Design the upper housing of a breaker's spring-charging gear motor. It carries three gear shafts' upper ends and hangs the unit under a plate. Heights are from the gearbox's underside, x from the output axis; all axes lie at y = 0.

- Lower cover: joint at 23
- Plate: at 76, with a 46 mm opening round the output. M8 bolts at x −28.5 and 48, y ±47; 12 mm bushes enter 7 mm.
- Output: bearing 47 × 12 from 60.5, seal 32 × 4 from 78.5, wheel 65 across at 36–56
- x 40.5: needle cup 14 × 10 from 60.3, 15 × 5 plug from 71 to close its bore, 18 mm thrust washer at 60, wheel 58 across at 14–27
- x 76.75: cup 12 × 8 from 41.8, 16 mm washer at 41.5, wheel 44 across at 28–40
- x 103.75: motor, 83 mm square and from 63 up 90 mm round, on a face at 50; pilot 36 × 3; M5 screws from below at ±35 both ways

The output bearing loads it with up to 4.3 kN. It must hold grease. We need 3,000 a year.

The shaft positions and two mounting levels settle the form: a stepped box, 53 mm high at the output and 27 mm under the motor.

I die cast it in A380. At 3,000 a year a die pays for itself in cored holes and 3 mm walls. The room, lugs and shaft bores all open toward the joint, so the die needs no slides.

Machined faces carry 0.5 mm of stock. The joint and shaft seats are cut in one set-up, because their spacing is the gears' centre distance.

The output bearing's boss has a 4 mm wall at its root, and 3.8 mm ribs tie it to the side walls. A 44 mm boss on top holds the seal and passes through the plate's opening. A 1.2 mm fillet at its root would spread to 46.5 mm across, and the edge of the 46 mm opening would ride on it. So I make that fillet 0.6 mm: it ends at 45.4 mm, and the plate lies flat.

Six M5 threads close the box, independent of the motor's screws, so it stays shut when the motor comes off. Two dowel seats, 182 mm apart, line up the cover. The mounting holes run down through columns outside the room, so the bolts can't leak grease.

The part in CadQuery (millimetres):

```python
"""Gear case."""

import cadquery as cq
from math import acos, cos, degrees, radians, sqrt, tan

# Gears: teeth, module, helix
HELIX = degrees(acos(0.9))  # normal module 0.9 is then 1 across
MOTOR_PINION, FIRST_WHEEL = (11, 0.9, HELIX), (43, 0.9, -HELIX)
FIRST_PINION, SECOND_WHEEL = (13, 1.25, 0), (45, 1.25, 0)
SECOND_PINION, OUTPUT_WHEEL = (12, 1.5, 0), (42, 1.5, 0)


def pitch_d(gear):
    teeth, module, helix = gear
    return teeth * module / cos(radians(helix))


SECOND_X = (pitch_d(OUTPUT_WHEEL) + pitch_d(SECOND_PINION)) / 2
FIRST_X = SECOND_X + (pitch_d(SECOND_WHEEL) + pitch_d(FIRST_PINION)) / 2
MOTOR_X = FIRST_X + (pitch_d(FIRST_WHEEL) + pitch_d(MOTOR_PINION)) / 2
UPPER_BEARING_D, UPPER_BEARING_W = 47, 12
FIRST_CUP_D, SECOND_CUP_D = 12, 14  # HK0808 and HK1010
FIRST_WASHER_D, SECOND_WASHER_D = 16, 18  # hardened thrust washers
SEAL_D, SEAL_W = 32, 4  # slim lip seal
SCREW_D, SCREW_PITCH = 5, 0.8
CASE_SCREW_L, STEP_SCREW_L = 55, 30  # ISO 4762
DOWEL_D = 8  # hollow dowel
DOWEL_HOLE, DOWEL_DRILL = 5.3, 7.8
M5_CLEAR = 5.5  # ISO 273
PRESS_GRIP = 0.025
LEAD_IN = 0.4
JOINT_Z, STEP_Z, TOP_Z = 23, 50, 76
HALF_W = 43
END_X, END_R = MOTOR_X + HALF_W, 4
COLUMN_XS, COLUMN_Y, COLUMN_R, COLUMN_BLEND = (-28.5, 48), 47, 9.5, 6.5
COLUMNS = [(x, side * COLUMN_Y) for x in COLUMN_XS for side in (-1, 1)]
MOUTH_D = 12
MOUTH_DEPTH = 8
BOSS_D, BOSS_H, BOSS_R = 44, 7, 0.6  # the root's fillet ends inside the plate's 46 mm opening
CASE_EDGE_R = 1.2
SEAM = 0.4
CASE_DRAFT = 0.7
SEAT_PAD_W, SEAT_PAD_H = 80, 0.3  # milled pad under the motor
PLUG_D = 15
PLUG_H = 5
STOCK = 0.5  # left on castings where they are machined
WALL, ROOM_R, INNER_R = 3, 2.5, 1.5
ROOM_DRAFT, RIB_DRAFT, PIN_DRAFT = 1.4, 3, 1.5
RIB_W, BOSS_WALL = 3.8, 4  # at the root
LOW_ROOF_Z = 46.3
HIGH_ROOF_Z = 72.5
FLANGE_SCREW_XY = 35
FLANGE_SCREWS = [(i * FLANGE_SCREW_XY, j * FLANGE_SCREW_XY) for i in (-1, 1) for j in (-1, 1)]
MOTOR_SCREWS = [(MOTOR_X + x, y) for x, y in FLANGE_SCREWS]
CASE_SCREWS = [(x, side * y) for x, y in ((-29.5, 34), (20, 36)) for side in (-1, 1)]
STEP_SCREWS = [(MOTOR_X, y) for _, y in CASE_SCREWS[2:]]  # keep the low end shut while the motor is off
JOINT_SCREWS = CASE_SCREWS + MOTOR_SCREWS + STEP_SCREWS
DOWELS = [CASE_SCREWS[0], MOTOR_SCREWS[-1]]  # round the two screws that are furthest apart
CASE_THREAD_Z, CASE_TAP, CASE_DRILL = 58, 10.5, 13  # the lugs are cored up to the thread
STEP_THREAD_Z = CASE_THREAD_Z - CASE_SCREW_L + STEP_SCREW_L
CASE_THREADS = [(*xy, CASE_THREAD_Z) for xy in CASE_SCREWS] + [(*xy, STEP_THREAD_Z) for xy in STEP_SCREWS]
CASE_LUG_R = 6.2
PILOT_D = 36
FIRST_THRUST_Z = 41.5
SECOND_THRUST_Z = 60
UPPER_BEARING_Z, UPPER_RELIEF_D, SEAL_LAND_D = 60.5, 40, 29
RELIEF_H = 1
SEAL_Z = TOP_Z + BOSS_H - SEAL_W - 0.5
FLANGE_R = 3


def slope(angle, length):
    return tan(radians(angle)) * length


def turned(profile):
    """A body of revolution about Z from (diameter, z) corners."""
    corners = [(d / 2, z) for d, z in profile]
    return cq.Workplane("XZ").polyline(corners).close().revolve(360, (0, 0, 0), (0, 1, 0))


def taper(d, start, end, angle):
    """A drafted pin or boss, d across at the level start, that narrows toward end."""
    return turned([(0, start), (d, start), (d - 2 * slope(angle, abs(end - start)), end), (0, end)])


def bore(d, mouth, floor, lead=LEAD_IN):
    """What a bore with a chamfered mouth takes out."""
    way = 1 if floor > mouth else -1
    out = mouth - way * 2 * STOCK
    return turned([(0, out), (d + 2 * lead, out), (d + 2 * lead, mouth), (d, mouth + way * lead), (d, floor), (0, floor)])


def tapped(mouth, thread, depth):
    """A blind tapped hole with the point of its drill; thread and depth are signed lengths from the mouth."""
    core, way = SCREW_D - SCREW_PITCH, 1 if depth > 0 else -1
    return turned([(0, mouth - way), (SCREW_D, mouth - way), (SCREW_D, mouth + thread), (core, mouth + thread),
                   (core, mouth + depth), (0, mouth + depth + way * 0.3 * core)])


def dowel_hole(d):
    """A reamed seat in the mouth of a screw's hole at the joint, with its chamfer."""
    depths = [(0, -1), (d + 0.6, -1), (d + 0.6, 0), (d, 0.3), (d, DOWEL_HOLE), (DOWEL_DRILL, DOWEL_HOLE), (DOWEL_DRILL, DOWEL_HOLE + 0.6),
              (0, DOWEL_HOLE + 0.6)]
    return turned([(across, JOINT_Z + depth) for across, depth in depths])


def outline(discs, inset, z):
    """The smooth outline round a row of discs (x, y, radius), from left to right, and back round its mirror image:
    plus bulges out, minus is hollow. The inset draws it in all round."""
    mirrored = [(x, -y, r) for x, y, r in reversed(discs)]
    ring = discs + [disc for disc in mirrored if disc not in (discs[0], discs[-1])]
    normals = []  # of the line that touches a disc and the next one
    for (x0, y0, r0), (x1, y1, r1) in zip(ring, ring[1:] + ring[:1]):
        run = cq.Vector(x1 - x0, y1 - y0, 0)
        along, lean = run.normalized(), (r0 - r1) / run.Length
        normals.append(along * lean + cq.Vector(-along.y, along.x, 0) * sqrt(round(1 - lean ** 2, 12)))
    arcs = []
    for (x, y, r), first, last in zip(ring, normals[-1:] + normals[:-1], normals):
        chord = (last - first).normalized()
        middle = cq.Vector(-chord.y, chord.x, 0) * (1 if r > 0 else -1)
        arcs.append([cq.Vector(x, y, z) + normal * (r - inset) for normal in (first, middle, last)])
    edges = []
    for arc, following in zip(arcs, arcs[1:] + arcs[:1]):
        edges.append(cq.Edge.makeThreePointArc(*arc))
        if (following[0] - arc[2]).Length > 1e-5:
            edges.append(cq.Edge.makeLine(arc[2], following[0]))
    return cq.Wire.assembleEdges(edges)


def drafted(discs, start, end, angle, edge_r=0.0):
    """An outline at the level start, drawn out to end with draft, its upper edge rounded."""
    wires = [outline(discs, 0, start), outline(discs, slope(angle, abs(end - start)), end)]
    body = cq.Workplane(obj=cq.Solid.makeLoft(wires, True))
    return body.faces(">Z").edges().fillet(edge_r) if edge_r else body


def column_side(x, way, radius=COLUMN_R):
    """The hollow blend between one side of a rear column and the wall."""
    rise = HALF_W + COLUMN_BLEND - COLUMN_Y
    run = way * sqrt((radius + COLUMN_BLEND) ** 2 - rise ** 2)
    return x + run, HALF_W + COLUMN_BLEND, -COLUMN_BLEND


def room_plan(r):
    """The gear room at the joint, with the screws' lugs, of radius r, standing into it."""
    left, right = COLUMN_XS[0] - COLUMN_R + WALL, END_X - WALL
    wall_y = HALF_W - WALL - ROOM_R
    discs = []
    for x, y in sorted(xy for xy in JOINT_SCREWS if xy[1] > 0):
        before, after = (x - r - ROOM_R, wall_y, ROOM_R), (x + r + ROOM_R, wall_y, ROOM_R)
        if x - left < 2 * r:
            before = (left + ROOM_R, y - r - ROOM_R, ROOM_R)
        if right - x < 2 * r:
            after = (right - ROOM_R, y - r - ROOM_R, ROOM_R)
        discs += [before, (x, y, -r), after]
    return discs


def reach(d, width):
    """How far along a rib from the axis of a boss the fillet between them has its centre."""
    return sqrt((d / 2 + INNER_R) ** 2 - (width / 2 + INNER_R) ** 2)


def nook(x, d, way, width=RIB_W):
    """The fillet between a boss and the rib along the case."""
    return x + way * reach(d, width), width / 2 + INNER_R, -INNER_R


def cross_rib(x, d):
    """A boss and the rib across the case that runs through it."""
    side, y = RIB_W / 2 + INNER_R, reach(d, RIB_W)
    return [(x, 0, d / 2), (x - side, y, -INNER_R), (x, HALF_W + 8, RIB_W / 2), (x + side, y, -INNER_R), (x, 0, d / 2)]


def ribbed(web, root, tip):
    """A roof at the level root with a web of bosses and ribs that reaches down to the level tip."""
    roof = (
        cq.Workplane(origin=(MOTOR_X / 2, 0, root))
        .box(3 * END_X, 4 * HALF_W, TOP_Z - root, centered=(True, True, False))
        .union(drafted(web, root, tip, RIB_DRAFT))
    )
    foot = cq.selectors.BoxSelector((-END_X, -1.5 * HALF_W, root - 0.01), (1.5 * END_X, 1.5 * HALF_W, root + 0.01))
    return roof.edges(foot).fillet(INNER_R - 0.3)


CASE_PARTING = JOINT_Z - STOCK
THRUST_PADS = [(FIRST_X, FIRST_CUP_D, FIRST_WASHER_D + 1, FIRST_THRUST_Z), (SECOND_X, SECOND_CUP_D, SECOND_WASHER_D + 1, SECOND_THRUST_Z)]
STEP_WALL_X = COLUMN_XS[1] + COLUMN_R - WALL - 0.5


def case_skin():
    (left, right), sunk = COLUMN_XS, COLUMN_R - 0.08
    tall_plan = [(left, COLUMN_Y, COLUMN_R), column_side(left, 1), column_side(right, -1), (right, COLUMN_Y, COLUMN_R)]
    step_plan = [(right, COLUMN_Y, sunk), column_side(right, 1, sunk), (END_X - END_R, HALF_W - END_R, END_R)]
    pad_y = SEAT_PAD_W / 2 - FLANGE_R
    pad_plan = [(MOTOR_X - pad_y, pad_y, FLANGE_R), (MOTOR_X + pad_y, pad_y, FLANGE_R)]
    return (
        drafted(tall_plan, CASE_PARTING, TOP_Z, CASE_DRAFT, CASE_EDGE_R)
        .union(taper(BOSS_D + 0.2, TOP_Z, TOP_Z + BOSS_H, 2))
        .edges("%CIRCLE")
        .filter(lambda e: abs(e.radius() - BOSS_D / 2) < 1)
        .fillet(BOSS_R)
        .union(drafted(step_plan, CASE_PARTING, STEP_Z - SEAT_PAD_H, CASE_DRAFT, CASE_EDGE_R))
        .union(drafted(pad_plan, STEP_Z - SEAT_PAD_H, STEP_Z + STOCK, 10))
    )


def case_room():
    """What the die's core forms inside the case."""
    first_d, motor_d = FIRST_CUP_D + 2 * BOSS_WALL, PILOT_D + 2 * BOSS_WALL
    # The fillet between these two bosses, which run into each other
    a, b, gap = first_d / 2 + INNER_R, motor_d / 2 + INNER_R, MOTOR_X - FIRST_X
    x = (a ** 2 - b ** 2 + gap ** 2) / (2 * gap)
    low_web = [(SECOND_X, 0, RIB_W / 2), nook(FIRST_X, first_d, -1), (FIRST_X, 0, first_d / 2),
               (FIRST_X + x, sqrt(a ** 2 - x ** 2), -INNER_R),
               *cross_rib(MOTOR_X, motor_d), nook(MOTOR_X, motor_d, 1), (END_X + 8, 0, RIB_W / 2)]
    step_wall = cq.Plane(origin=(STEP_WALL_X, 0, LOW_ROOF_Z), xDir=(0, 1, 0), normal=(1, 0, slope(ROOM_DRAFT, 1)))
    low_end = cq.Workplane(step_wall).rect(3 * END_X, 3 * END_X).extrude(3 * END_X)
    low_roof = ribbed(low_web, LOW_ROOF_Z, FIRST_THRUST_Z + STOCK).intersect(low_end)

    output_d, second_d = UPPER_BEARING_D + 2 * BOSS_WALL, SECOND_CUP_D + 2 * BOSS_WALL
    high_web = [(-HALF_W - 4, 0, RIB_W / 2), nook(0, output_d, -1), *cross_rib(0, output_d), nook(0, output_d, 1, SECOND_CUP_D),
                nook(SECOND_X, second_d, -1, SECOND_CUP_D), *cross_rib(SECOND_X, second_d), nook(SECOND_X, second_d, 1, SECOND_CUP_D),
                (FIRST_X, 0, SECOND_CUP_D / 2)]
    high_roof = ribbed(high_web, HIGH_ROOF_Z, UPPER_BEARING_Z)

    room = drafted(room_plan(CASE_LUG_R), CASE_PARTING, HIGH_ROOF_Z + 0.05, ROOM_DRAFT, 1).cut(low_roof).cut(high_roof)
    for x, _, d, z in THRUST_PADS:
        room = room.cut(taper(d + 0.4, z + 1, z - STOCK, 8).translate((x, 0, 0)))
    return room


def case_pins():
    """The cored holes: those that the core forms from the joint, and those that the cavity forms from above."""
    seat_z = UPPER_BEARING_Z + UPPER_BEARING_W
    below = [taper(UPPER_BEARING_D - 0.5, UPPER_BEARING_Z - 1, seat_z - STOCK, PIN_DRAFT),
             taper(UPPER_RELIEF_D, seat_z - 1, seat_z + RELIEF_H, 5),
             taper(SEAL_LAND_D, seat_z, SEAL_Z + STOCK, 3),
             taper(PILOT_D - 0.6, FIRST_THRUST_Z - 1, STEP_Z + STOCK, 2).translate((MOTOR_X, 0, 0)),
             taper(FIRST_CUP_D - 0.6, FIRST_THRUST_Z - 1, STEP_Z + STOCK, 2).translate((FIRST_X, 0, 0)),
             taper(SECOND_CUP_D - 0.6, SECOND_THRUST_Z - 1, TOP_Z, PIN_DRAFT).translate((SECOND_X, 0, 0))]
    below += [taper(M5_CLEAR + 1.5, CASE_PARTING, STEP_Z + STOCK, PIN_DRAFT).translate((x, y, 0)) for x, y in MOTOR_SCREWS]
    below += [taper(M5_CLEAR + 2, CASE_PARTING, z, PIN_DRAFT).translate((x, y, 0)) for x, y, z in CASE_THREADS]
    below += [taper(4, z, z + 12, 2.5).translate((x, y, 0)) for x, y, z in CASE_THREADS]
    below += [taper(d, SECOND_THRUST_Z - 1, HIGH_ROOF_Z - 2, 2.5).translate((SECOND_X + x, 0, 0)) for x, d in ((-12, 4.6), (11.2, 3.5))]
    above = [taper(SEAL_D - 0.6, TOP_Z + BOSS_H, SEAL_Z + STOCK, 4)]
    above += [taper(MOUTH_D - 0.5, TOP_Z, CASE_PARTING, 1.3).translate((x, y, 0)) for x, y in COLUMNS]
    return below, above


def case_casting():
    below, above = case_pins()
    casting = case_skin()
    for hollow in (case_room(), *below, *above):
        casting = casting.cut(hollow)
    return casting


case = case_casting().cut(cq.Workplane().box(3 * END_X, 4 * HALF_W, JOINT_Z, centered=(True, True, False)))
case = case.newObject(case.faces("<Z").val().outerWire().Edges()).chamfer(SEAM)
case = case.cut(
    cq.Workplane(origin=(MOTOR_X, 0, STEP_Z)).box(SEAT_PAD_W + 1, SEAT_PAD_W + 1, 2 * STOCK, centered=(True, True, False))
)
# Seats of the output bearing (H7: its outer ring slides in), the seal, the needle cups, the plug and the motor
case = case.cut(bore(UPPER_BEARING_D, UPPER_BEARING_Z, UPPER_BEARING_Z + UPPER_BEARING_W))
case = case.cut(bore(SEAL_D, TOP_Z + BOSS_H, SEAL_Z))
for x, cup_d, d, z in THRUST_PADS:
    case = case.cut(cq.Workplane(origin=(x, 0, z)).circle(d / 2 + 1).extrude(-2 * STOCK))
    case = case.cut(bore(cup_d - PRESS_GRIP, 0, TOP_Z - SECOND_THRUST_Z).translate((x, 0, z)))
case = case.cut(bore(PLUG_D, TOP_Z, TOP_Z - PLUG_H).translate((SECOND_X, 0, 0)))
case = case.cut(bore(PILOT_D, STEP_Z, FIRST_THRUST_Z).translate((MOTOR_X, 0, 0)))
# Mounting holes, case screws and dowels
for x, y in COLUMNS:
    case = case.cut(bore(MOUTH_D, TOP_Z, TOP_Z - MOUTH_DEPTH, 0.3).translate((x, y, 0)))
for place in CASE_THREADS:
    case = case.cut(tapped(0, CASE_TAP, CASE_DRILL).translate(place))
for x, y in DOWELS:
    case = case.cut(dowel_hole(DOWEL_D - PRESS_GRIP).translate((x, y, 0)))

result = case
```
